Below the bay of a delivery robot, a door slides down in front of the body. This part is the body's skin behind that door, and guests see it whenever the door is up.

Heights are above the frame floor, depths behind the robot's front line.

- Frame tabs at x ±80, faces 27 deep: two with 5.4 mm slots open at the top, 46 up, and M4 nuts 319 up.
- The door's lower lip passes 9 deep. The door always covers heights 306 to 383.
- Side shells end at x ±184.4, 65 deep.
- A ledge lies 13 up. The bay's tub has its rim 360 up; its front is 16 deep and 330 wide, with 50 mm corners.
- No screw may show. Luggage may bump it.
- 1,500 a year.

The door leaves 9 mm, so the shell's face lies 12 mm deep, with 3 mm of air. It is 368 mm wide with 56 mm corners, which leaves 0.4 mm to each side shell, and runs from 14 to 360 mm up.

No screw may show, yet the door always hides the band from 306 to 383 mm. Two M4 screws go there, at 319 mm, in wells that reach back to the frame. Below, two shoulder studs on moulded bosses drop into the open slots. So the shell is set down on its studs and then screwed in two places.

At the corners the top turns in as a 3 mm rim, cut out round the tub with 1 mm to spare. Three level ribs, 7 mm high and 250 mm long, stiffen the broad face against luggage. At their root they are under two thirds of the 3 mm wall, to limit sink marks. Walls, ribs and bosses draw forward with 0.6° or more of draft, so the ABS mould needs no slide.

The part in build123d (millimetres):

```python
"""Front shell. It drops into two slots below; the door always hides the two screws above.

The frame floor is at z = 236 and the robot's front line at y = -230; forward is -y.
"""

import math
from build123d import *

SIDES = (-1, 1)
CUT = Mode.SUBTRACT
SHELL_HOLE = 5.4  # for M4, with room for the plastic to grow
WIDTH = 420
WALL = 3
DRAFT = 0.6
BOSS_D, PILOT_D, BOSS_H = 7.5, 2.8, 12  # for 3.5 mm thread-forming screws
WAIST_Z, LEDGE_Z, LID_Z = 230, 249, 912
SHOULDER_Y = -165
BULGE_Y, BULGE_X, BULGE_R = -218, 184, 56
SHELL_Z = (LEDGE_Z + 1, LID_Z - 3)
BAY_X = 162
BAY_REAR_Y = 194
BAY_Z = 582
BAY_FRONT_Y = -211
BAY_FRONT_R = 47
SILL_Z = BAY_Z + 14
FRONT_FLANGE_Y = BULGE_Y + WALL + BOSS_H
SHELL_SCREW_Z = (282, 555)
FRONT_SCREW_X = 80


def mirrored(*points):
    """The points and their images across x = 0."""
    return [(side * x, y) for x, y in points for side in SIDES]


FRONT_STUDS, FRONT_SCREWS = [mirrored((FRONT_SCREW_X, z)) for z in SHELL_SCREW_Z]


def rise(run, degrees):
    return run * math.tan(math.radians(degrees))


def level(z):
    """Sketch in x and y; it extrudes upward."""
    return Plane.XY.offset(z)


def across(y):
    """Sketch in x and z; it extrudes forward."""
    return Plane.XZ.offset(-y)


def rectangle(u0, u1, v0, v1, r=0):
    with BuildSketch() as s:
        with Locations(((u0 + u1) / 2, (v0 + v1) / 2)):
            Rectangle(abs(u1 - u0), abs(v1 - v0))
        if r:
            fillet(s.vertices(), r)
    return s.sketch


def discs(points, d):
    with BuildSketch() as s:
        with Locations(*points):
            Circle(d / 2)
    return s.sketch


def bulge(inset=0):
    """Plan of the recessed front, which the door passes."""
    return rectangle(inset - BULGE_X, BULGE_X - inset, BULGE_Y + inset, 0, BULGE_R - inset)


def pad(plane, sketch, amount, mode=Mode.ADD):
    extrude(plane * sketch, amount, dir=plane.z_dir, mode=mode)


def holes(plane, points, d, depth):
    pad(plane, discs(points, d), depth, CUT)


def cones(plane, points, d, height, draft=1, mode=Mode.ADD):
    """Round bosses or wells, d across on the plane, that widen by their draft over the height."""
    for u, v in points:
        foot = Plane(plane.from_local_coords((u, v)), x_dir=plane.x_dir, z_dir=plane.z_dir * math.copysign(1, height))
        with Locations(foot):
            Cone(d / 2, d / 2 + rise(abs(height), draft), abs(height), align=(Align.CENTER, Align.CENTER, Align.MIN), mode=mode)


def pilots(plane, points, d, depth):
    """Cored pilot holes for thread-forming screws, d across at half their depth."""
    cones(plane, points, d + rise(abs(depth), DRAFT), depth, -DRAFT, CUT)


def wedge(plane, u0, u1, v0, v1, height, draft=DRAFT, mode=Mode.ADD):
    """A rectangular rib or pocket that widens by its draft over the height."""
    grow = rise(abs(height), draft)
    loft([plane * rectangle(u0, u1, v0, v1), plane.offset(height) * rectangle(u0 - grow, u1 + grow, v0 - grow, v1 + grow)], ruled=True, mode=mode)


def bay_plan(grow=0):
    with BuildSketch() as s:
        add(rectangle(-BAY_X - grow, BAY_X + grow, BAY_FRONT_Y - grow, BAY_REAR_Y + grow))
        fillet(s.vertices().group_by(Axis.Y)[0], BAY_FRONT_R + grow)
        fillet(s.vertices().group_by(Axis.Y)[-1], 12 + grow)
    return s.sketch


depth = SHOULDER_Y - BULGE_Y + 1
with BuildPart() as room:
    pad(level(0), bulge(WALL), SILL_Z)
    wedge(across(SHOULDER_Y), -WIDTH, WIDTH, 0, SILL_Z - WALL + 0.2, depth, -DRAFT, Mode.INTERSECT)
with BuildPart() as p:
    pad(level(WAIST_Z), bulge(), SILL_Z)
    wedge(across(SHOULDER_Y), -WIDTH, WIDTH, SHELL_Z[0], SILL_Z + 0.2, depth, -DRAFT, Mode.INTERSECT)
    add(room.part, mode=CUT)
    pad(level(BAY_Z), bay_plan(WALL + 1), 20, CUT)
    cones(across(FRONT_FLANGE_Y), FRONT_STUDS, BOSS_D, BOSS_H)
    pilots(across(FRONT_FLANGE_Y), FRONT_STUDS, PILOT_D, BOSS_H)
    cones(across(FRONT_FLANGE_Y), FRONT_SCREWS, 16, BOSS_H)
    cones(across(FRONT_FLANGE_Y - WALL), FRONT_SCREWS, 11, BOSS_H, mode=CUT)
    holes(across(FRONT_FLANGE_Y), FRONT_SCREWS, SHELL_HOLE, WALL)
    for z in (340, 410, 480):
        wedge(across(BULGE_Y + WALL + 7), -125, 125, z - 0.8, z + 0.8, 7, 1)

result = p.part
```
